Design the folding arm that carries one rotor drive of a quadcopter. Datum: ground under the rotor shaft; x outward, y forward, millimetres.

- Hinge at (−45, −6.5): body rings, 5.0 bore above z 24.75 and 6.6 bore below z 13.95. Folds 145° rearward; opens against a wall at x −39.
- A sprung finger, z 14.2–23.2, points at the hinge axis from 95° (arm open) and ends 4.9 from it. It must bend 1.2 to release either stop.
- Motor 8.5 × 20, axis x −16, lower face z 15.4; needs cooling air. Two 0.8 leads run from its top through the hinge.
- Shaft in two bushes, 2 × 5 × 2.5, under its head at z 43.1. Gear below: 28.8 diameter, z 9.4–15.5.
- A cup closes the pod at z 22: 1.4 screws at (−18.4, ±7.2), (−27.5, 0). A cover closes the beam at z 14, a cap the motor. A guard can plug into a slot round the pod's outer end, z 22–25, 48° to either side of x.

Load: 10 N at the shaft, z 30.5, forward against the open stop, up or down. 100,000 yearly.

Gear mesh and hinge strength decide this piece. Motor seat and bush mast are one ABS moulding, so the 16 mm between the shafts can't shift. The bushes stand 25 mm apart to keep the rotor upright.

A vertical 10 N gives 455 N·mm at the hinge. The beam is a channel 13 mm wide and 10.5 mm deep that enters the knuckle at full depth. Pins above and below bear 13.5 mm apart and take 34 N each. The upper is 4.8 mm thick. The lower is 6.4 mm, bored 4.2 mm for the leads and slotted so that they are laid in from below.

Two bumps on the knuckle reach 6.1 mm from the axis, which bends the finger the 1.2 mm asked.

Under the pod's plate the motor stands between three staves with crush ribs, and between them the can is bare to the air. The plate is opened between ten spokes. Walls are 1 mm.

CAD program (FreeCAD, mm):

```python
"""Right front arm."""

import math
import FreeCAD as App
import Part
from FreeCAD import Vector

WALL = 0.9
ARM_WALL = 1
RIB, LUG = 1, 1.2
DRAFT = 0.6
SLOPE = math.tan(math.radians(DRAFT))
CRUSH = 0.2
PRESS = 0.03
LEAD_IN = 0.3
SMALL_PILOT = 1.1
SMALL_BOSS = 3.2
FRONT_ARM = 47
SHOULDER_TIP = 8
BEAM_HALF, BEAM_BOTTOM, BEAM_TOP = 6.5, 14, 24.5
FRONT_PIVOT, FRONT_FOLD = (2, -BEAM_HALF), 145
KNUCKLE_HUB = 8.8
UPPER_PIN = 4.8
UPPER_PIN_TOP = 26.8
LOWER_PIN = 6.4
LOWER_PIN_END = 10.6
LEAD_BORE = 4.2
LEAD_SLOT = 2.2
FRONT_SLOT_TURN = 28
HEEL = SHOULDER_TIP - FRONT_PIVOT[0]
FRONT_KNUCKLE = [(HEEL, 2 * BEAM_HALF, 0), (HEEL, 6.4, 0.8), (1, 4.2, 0), (0, 0, 0)]
FRONT_HOLLOW = [(HEEL + ARM_WALL, 2 * BEAM_HALF - ARM_WALL, 0.5), (HEEL + ARM_WALL, 2.3, 0.5), (11, ARM_WALL, 3)]
FRONT_DETENT = 5  # degrees from the arm's x; the finger stands 90 further round the pivot
FINGER_LEVELS = (14.2, 23.2)
BUMP_TIP = 6.1
BUMP_RAMP = 60
TIP_ROUND = 0.4
BUMP_PAST = 12  # degrees that a bump stands past the finger's direction at either stop, where it still bends the finger 0.3
POD_R, POD_TAIL, POD_TAIL_HALF = 18, 23.3, 10
POD_SEAM = 22
POD_PLATE = 27.8
POD_TOP = 30.5
GUARD_SLOT, GUARD_SLOT_ANGLE = 3, 48
SPOKES, RIM_NOTCHES, MAST_GUSSETS = range(-144, 145, 32), (96, -96), (112, -112)
CUP_TAB = (-27.5, 0)
CUP_SCREWS = [(-18.4, -7.2), (-18.4, 7.2)]
CUP_WELL_TOP = 10.5
MODULE = 0.4
PINION_TEETH = 9
GEAR_TEETH = 71
MOTOR_X = -MODULE * (PINION_TEETH + GEAR_TEETH) / 2
MOTOR_D = 8.5
MOTOR_FACE = 15.4
TOWER_D = 11
TOWER_TOP = 32.1
WIRE_DUCT = (25, 3.6)
TOWER_SLOTS = (40, -40)
STAVES, AIRWAYS = (0, 113, -113), [(18, 92), (134, 226), (268, 342)]  # round the motor, under the pod's plate
CLIP_TURNS = (72, -72)
CLIP_R = 6.5
CLIP_HALF = 1.2
CLIP_BITE = 0.5
BUSH_D = 5
BUSH_LONG = 2.5
BUSH_LEVELS = (15.7, 40.5)
MAST_D = 7.6
HERE = App.Placement()
UPRIGHT = App.Placement(Vector(0, 0, 0), App.Rotation(Vector(1, 0, 0), 90))


def moved(x, y):
    return App.Placement(Vector(x, y, 0), App.Rotation())


def turned(angle):
    return App.Placement(Vector(0, 0, 0), App.Rotation(Vector(0, 0, 1), angle))


def polar(r, angle):
    return r * math.cos(math.radians(angle)), r * math.sin(math.radians(angle))


def rect(x0, x1, y0, y1, r=0.0):
    return [(x0, y0, r), (x1, y0, r), (x1, y1, r), (x0, y1, r)]


def outline(plan, inset=0.0, z=0.0):
    """The wire at height z through corners (x, y, radius), with every side moved in by inset."""
    if sum(a[0] * b[1] - b[0] * a[1] for a, b in zip(plan, plan[1:] + plan[:1])) < 0:
        plan = plan[::-1]
    points, turns = [Vector(x, y, z) for x, y, _ in plan], []
    for k, here in enumerate(points):
        come = (here - points[k - 1]).normalize()
        go = (points[(k + 1) % len(points)] - here).normalize()
        turn = math.atan2(come.cross(go).z, come.dot(go))
        inward = Vector(0, 0, 1).cross(come + go).normalize()
        corner = here + inward * (inset / math.cos(turn / 2))
        radius = max(plan[k][2] - math.copysign(1, turn) * inset, 0.2) if plan[k][2] else 0
        reach, bulge = radius * abs(math.tan(turn / 2)), math.copysign(radius / math.cos(turn / 2) - radius, turn)
        turns.append((corner - come * reach, corner + inward * bulge, corner + go * reach, radius))
    edges = []
    for (start, middle, end, radius), following in zip(turns, turns[1:] + turns[:1]):
        if radius:
            edges.append(Part.Arc(start, middle, end).toShape())
        edges.append(Part.makeLine(end, following[0]))
    return Part.Wire(edges)


def stepped(plan, levels, at=HERE):
    """The plan lofted straight through levels (height, inset)."""
    return Part.makeLoft([outline(plan, inset, z) for z, inset in levels], True, True).transformed(at.toMatrix())


def drafted(plan, z0, z1, inset=0.0, at=HERE, draft=1):
    """The plan extruded from z0 to z1; it narrows on the way (draft 1), widens (-1) or stays (0)."""
    if not draft:
        return Part.Face(outline(plan, inset, z0)).extrude(Vector(0, 0, z1 - z0)).transformed(at.toMatrix())
    return stepped(plan, [(z0, inset), (z1, inset + draft * SLOPE * abs(z1 - z0))], at)


def gusset(foot, top, z0, z1, at=HERE):
    """A rib that shrinks from one plan to another as it rises."""
    return Part.makeLoft([outline(foot, -SLOPE * (z1 - z0), z0), outline(top, 0, z1)], True, True).transformed(at.toMatrix())


def posts(places, d, z0, z1, at=HERE, draft=1, tip=None):
    """Round posts or holes, d across at z0, and drafted toward z1 or ending tip across."""
    high = abs(z1 - z0)
    tip = d - 2 * draft * SLOPE * high if tip is None else tip
    lower, upper = (d / 2, tip / 2) if z1 > z0 else (tip / 2, d / 2)
    shapes = []
    for x, y in places:
        base = Vector(x, y, min(z0, z1))
        post = Part.makeCone(lower, upper, high, base) if tip != d else Part.makeCylinder(d / 2, high, base)
        shapes.append(post.transformed(at.toMatrix()))
    return shapes


def holes(places, d, z0, z1, at=HERE):
    return posts(places, d, z0, z1, at, draft=0)


def lead_ins(places, d, mouth, inward):
    """Chamfers for the mouths of holes that run from a level, up (1) or down (-1)."""
    return posts(places, d + 2 * LEAD_IN, mouth, mouth + inward * (LEAD_IN + 0.1), tip=d - 0.2)


def sector(r, a0, a1):
    return [(0, 0, 0), (*polar(r, a0), 0), (*polar(r, (a0 + a1) / 2), 0), (*polar(r, a1), 0)]


CENTRE = [(0, 0)]


def tooth(tip, foot, ramp):
    """A rounded tooth that stands on the line y = foot and reaches to (0, tip), with flanks at the slope ramp."""
    apex = tip + TIP_ROUND / math.cos(math.radians(ramp)) - TIP_ROUND
    half = (apex - foot) / math.tan(math.radians(ramp))
    return [(-half, foot, 0), (0, apex, TIP_ROUND), (half, foot, 0)]


def pod_outline(inset=0.0, z=0.0):
    """The pod's plan: a circle round the gear, drawn out to a flat end behind the motor."""
    r, small = POD_R - inset, 1.8 - inset
    cx, cy = 1.8 - POD_TAIL, POD_TAIL_HALF - 1.8
    touch = math.degrees(math.atan2(cy, cx) - math.acos((POD_R - 1.8) / math.hypot(cx, cy)))
    big = Vector(*polar(r, touch), z)
    corner = [Vector(cx, cy, z) + Vector(*polar(small, a), 0) for a in (touch, 90 + touch / 2, 180)]
    big2, corner2 = Vector(big.x, -big.y, z), [Vector(p.x, -p.y, z) for p in reversed(corner)]
    return Part.Wire([
        Part.Arc(big2, Vector(r, 0, z), big).toShape(),
        Part.makeLine(big, corner[0]),
        Part.Arc(*corner).toShape(),
        Part.makeLine(corner[-1], corner2[0]),
        Part.Arc(*corner2).toShape(),
        Part.makeLine(corner2[-1], big2),
    ])


def pod_stepped(levels):
    return Part.makeLoft([pod_outline(inset, z) for z, inset in levels], True, True)


def wire_duct(inset=0.0):
    """The duct behind the motor; its bore passes the motor's plug."""
    (back, half), front = WIRE_DUCT, MOTOR_X - (TOWER_D / 2 if inset else 0)
    return [(inset - back, inset - half, 1.7 - inset), (front, inset - half, 0), (front, half - inset, 0), (inset - back, half - inset, 1.7 - inset)]


def spoke_window(a0, a1):
    window = drafted(sector(POD_R + 4, a0, a1), POD_PLATE, POD_PLATE + ARM_WALL, RIB / 2 + 0.5, draft=0)
    window = window.common(Part.makeCylinder(POD_R - 2.2, ARM_WALL, Vector(0, 0, POD_PLATE)))
    return window.cut(Part.makeCylinder(MAST_D / 2 + 3.2, ARM_WALL, Vector(0, 0, POD_PLATE)))


def beam():
    """A channel that runs at its full depth into the knuckle, which has a pin at each end and a bump for each stop."""
    pivot_x, pivot_y = FRONT_PIVOT[0] - FRONT_ARM, FRONT_PIVOT[1]
    at, ceiling = moved(pivot_x, pivot_y), BEAM_TOP - ARM_WALL
    slot_at = at * turned(FRONT_SLOT_TURN)
    end = -pivot_x - POD_TAIL + 0.6
    outside = [(end, 0, 0), (end, 2 * BEAM_HALF, 0), *FRONT_KNUCKLE]
    inside = [(end + 1, ARM_WALL, 0), (end + 1, 2 * BEAM_HALF - ARM_WALL, 0), *FRONT_HOLLOW]

    channel = drafted(outside, BEAM_BOTTOM, BEAM_TOP, at=at)
    for side in (1, -1):
        y = BEAM_HALF - 1
        bevel = Part.makePolygon([
            Vector(-60, side * (y - 1), BEAM_TOP + 1),
            Vector(-60, side * (y + 3), BEAM_TOP - 3),
            Vector(-60, side * (y + 3), BEAM_TOP + 1),
            Vector(-60, side * (y - 1), BEAM_TOP + 1),
        ])
        channel = channel.cut(Part.Face(bevel).extrude(Vector(60, 0, 0)))
    channel = channel.cut(drafted(rect(-POD_TAIL - 0.1, 0, -9, 9), BEAM_BOTTOM, POD_SEAM))
    channel = channel.fuse(posts(CENTRE, KNUCKLE_HUB, BEAM_BOTTOM, BEAM_TOP, at * turned(45)))
    for turn in (BUMP_PAST, FRONT_FOLD - BUMP_PAST):
        bump = drafted(tooth(BUMP_TIP, 3.8, BUMP_RAMP), BEAM_BOTTOM, FINGER_LEVELS[1], at=at * turned(FRONT_DETENT + turn))
        channel = channel.fuse(bump)
    channel = channel.fuse(posts(CENTRE, UPPER_PIN, BEAM_TOP, UPPER_PIN_TOP, at, draft=0))
    channel = channel.cut(posts(CENTRE, UPPER_PIN - 2.2, UPPER_PIN_TOP, BEAM_TOP, at))
    channel = channel.fuse(posts(CENTRE, LOWER_PIN, BEAM_BOTTOM, LOWER_PIN_END, slot_at))
    channel = channel.cut(drafted(inside, BEAM_BOTTOM, ceiling, at=at))
    # The bore down the knuckle's axis, and the slot through which the leads are laid into it from below
    channel = channel.cut(posts(CENTRE, LEAD_BORE, LOWER_PIN_END, ceiling, slot_at))
    channel = channel.cut(drafted(rect(0, 9, -LEAD_SLOT / 2, LEAD_SLOT / 2), LOWER_PIN_END, ceiling, at=slot_at))
    brace = at * moved(HEEL + 0.5, 5.8) * turned(45)
    channel = channel.fuse(drafted(rect(0, 9.2, -RIB / 2, RIB / 2), BEAM_BOTTOM + LUG + 0.1, ceiling, at=brace, draft=-1))  # ties the outer wall to the knuckle
    channel = channel.fuse(posts([CUP_TAB], SMALL_BOSS, BEAM_BOTTOM + LUG, ceiling, draft=-1))
    return channel.cut(posts([CUP_TAB], SMALL_PILOT + 0.05, BEAM_BOTTOM + LUG, ceiling))


def rim_notch(angle):
    return [
        drafted(rect(POD_R - ARM_WALL - 0.15, POD_R + 1, -1.2, 1.2), POD_PLATE - 1.5, POD_TOP, at=turned(angle), draft=-1),
        drafted(rect(POD_R - 2, POD_R, -1.3, 1.3), POD_PLATE + ARM_WALL, POD_TOP, at=turned(angle), draft=0),
    ]


def motor_bore():
    return posts([(MOTOR_X, 0)], MOTOR_D + 0.14, MOTOR_FACE, TOWER_TOP, tip=MOTOR_D + 0.5)


def pod_top():
    """The pod's upper half, with the mast for two 2 x 5 x 2.5 bushes and the seat for an 8520 motor."""
    motor, on_motor = [(MOTOR_X, 0)], moved(MOTOR_X, 0)
    plate_top, mast_foot, mast_top = POD_PLATE + ARM_WALL, BUSH_LEVELS[0] + 0.4, BUSH_LEVELS[1] + BUSH_LONG - 0.4

    # under the plate, two thirds of the can's girth lie bare in the air that the rotor blows through the pod
    staves = posts(CENTRE, TOWER_D, POD_PLATE, MOTOR_FACE - RIB, on_motor * turned(180))[0]
    staves = staves.cut(holes(CENTRE, 6, MOTOR_FACE - RIB, MOTOR_FACE, on_motor * turned(180)))
    for a0, a1 in AIRWAYS:
        staves = staves.cut(drafted(sector(TOWER_D, a0, a1), MOTOR_FACE - RIB, POD_PLATE, at=on_motor))

    pod = pod_stepped([(POD_SEAM, 0), (POD_TOP - 0.8, 0.08), (POD_TOP, 0.7)])
    pod = pod.cut(pod_stepped([(POD_SEAM, ARM_WALL), (POD_PLATE, ARM_WALL + 0.06)]))
    pod = pod.cut(pod_stepped([(plate_top, 1.7), (POD_TOP, 1.6)]))
    pod = pod.cut(drafted(sector(2 * POD_R, -GUARD_SLOT_ANGLE, GUARD_SLOT_ANGLE), POD_SEAM, POD_SEAM + GUARD_SLOT, draft=0))  # takes a guard
    for angle in RIM_NOTCHES:
        for notch in rim_notch(angle):
            pod = pod.cut(notch)
    for a0, a1 in zip(SPOKES, SPOKES[1:]):
        pod = pod.cut(spoke_window(a0, a1))
    for angle in SPOKES:
        reach = POD_R - 1.2 if abs(angle) < SPOKES[-1] else POD_R + 1.3
        spoke = [(2, plate_top, 0), (reach, plate_top, 0), (reach, POD_TOP - 0.5, 0), (2, POD_TOP + 1.5, 0)]
        pod = pod.fuse(drafted(spoke, -RIB / 2, RIB / 2, at=turned(angle) * UPRIGHT, draft=0))
    pod = pod.fuse(posts(CENTRE, MAST_D, plate_top, mast_top, tip=MAST_D - 0.45))
    pod = pod.fuse(posts(CENTRE, MAST_D - 0.2, plate_top, mast_foot))
    pod = pod.fuse(drafted(rect(MOTOR_X, 0, -0.7, 0.7), plate_top, TOWER_TOP))
    pod = pod.fuse(gusset(rect(-7.5, -2.8, -0.5, 0.5), rect(-3.5, -2.8, -0.5, 0.5), TOWER_TOP, BUSH_LEVELS[1]))
    for angle in MAST_GUSSETS:
        pod = pod.fuse(gusset(rect(2.8, 6.6, -0.5, 0.5), rect(2.8, 3.5, -0.5, 0.5), plate_top, BUSH_LEVELS[1], turned(angle)))
    pod = pod.fuse(posts(motor, TOWER_D, POD_PLATE, TOWER_TOP))
    for angle in TOWER_SLOTS:
        pod = pod.cut(drafted(rect(3, TOWER_D / 2 + 0.3, -1.2, 1.2), plate_top, TOWER_TOP, at=on_motor * turned(angle), draft=-1))
    pod = pod.fuse(staves)
    pod = pod.fuse(drafted(rect(MOTOR_X + MOTOR_D / 2, -2.8, -RIB / 2, RIB / 2), mast_foot + 0.5, POD_PLATE, draft=-1))  # keeps the gears' distance
    pod = pod.fuse(drafted(wire_duct(), BEAM_TOP - 0.5, TOWER_TOP))
    pod = pod.fuse(posts(CUP_SCREWS, SMALL_BOSS, CUP_WELL_TOP, POD_PLATE, draft=-1))
    for x, y in CUP_SCREWS:
        pod = pod.fuse(drafted(rect(x - 0.7, x + 1.3, y, y * 0.6), MOTOR_FACE - RIB, POD_PLATE, draft=-1))  # ties the boss to the motor's seat
    for side in (1, -1):
        for start, top in ((-POD_TAIL - 1, POD_SEAM + 0.5), (-POD_TAIL + 0.6, POD_PLATE)):
            wall = rect(start, CUP_SCREWS[0][0], side * (BEAM_HALF - 0.25 - RIB), side * (BEAM_HALF - 0.25))
            pod = pod.fuse(drafted(wall, BEAM_BOTTOM, top, draft=-1))  # carry the beam's walls on
    pod = pod.cut(posts(CUP_SCREWS, SMALL_PILOT + 0.05, CUP_WELL_TOP, CUP_WELL_TOP + 5.5))
    for angle in (-80, 80):
        pod = pod.fuse(drafted(rect(POD_R - 2.4, POD_R - ARM_WALL / 2, -RIB / 2, RIB / 2), POD_SEAM - 2.5, POD_PLATE, at=turned(angle), draft=-1))  # centre the cup
        pod = pod.cut(drafted(rect(POD_R - WALL - 0.15, POD_R, -RIB, RIB), POD_SEAM - 2.5, POD_SEAM, at=turned(angle)))

    # The motor is gripped by a rib on each stave, whose narrow crest has no draft and whose foot is crushed
    pod = pod.cut(motor_bore())
    can, tip = MOTOR_D / 2, (MOTOR_D - CRUSH) / 2
    for angle in STAVES:
        ribs = [(MOTOR_FACE, can, 0.25), (TOWER_TOP - 1.2, can, 0.08), (TOWER_TOP, can + 0.35, 0.08)]
        at = on_motor * turned(angle)
        sections = [outline([(r, -w, 0), (can + 0.7, -w - 0.7, 0), (can + 0.7, w + 0.7, 0), (r, w, 0)], 0, z) for z, r, w in ribs]
        pod = pod.fuse(Part.makeLoft(sections, True, True).transformed(at.toMatrix()))
        crest = [(tip, -0.05, 0), (tip + 0.3, -0.22, 0), (tip + 0.3, 0.22, 0), (tip, 0.05, 0)]
        pod = pod.fuse(drafted(crest, MOTOR_FACE, MOTOR_FACE + 2.4, at=at, draft=0))

    # Each bush bears all round in a light press, and is shut in between its shoulder and the gear or the shaft's head
    pod = pod.cut(posts(CENTRE, BUSH_D - 0.6, BUSH_LEVELS[0], BUSH_LEVELS[1]))
    for level in BUSH_LEVELS:
        pod = pod.cut(holes(CENTRE, BUSH_D - PRESS, level, level + BUSH_LONG))
    pod = pod.cut(lead_ins(CENTRE, BUSH_D - 0.1, mast_foot, 1))
    pod = pod.cut(lead_ins(CENTRE, BUSH_D - 0.1, mast_top, -1))
    for turn in CLIP_TURNS:
        window = rect(CLIP_R - CLIP_BITE - 0.1, CLIP_R + RIB + 0.15, -CLIP_HALF - 0.2, CLIP_HALF + 0.2)
        pod = pod.cut(drafted(window, POD_PLATE, plate_top, at=on_motor * turned(turn), draft=0))
    return pod


def make_right_front_arm():
    piece = pod_top().fuse(beam())
    piece = piece.cut(drafted(wire_duct(RIB + 0.1), TOWER_TOP, POD_SEAM - 1, draft=-1))
    return piece.removeSplitter()


result = make_right_front_arm()
Part.show(result)
```
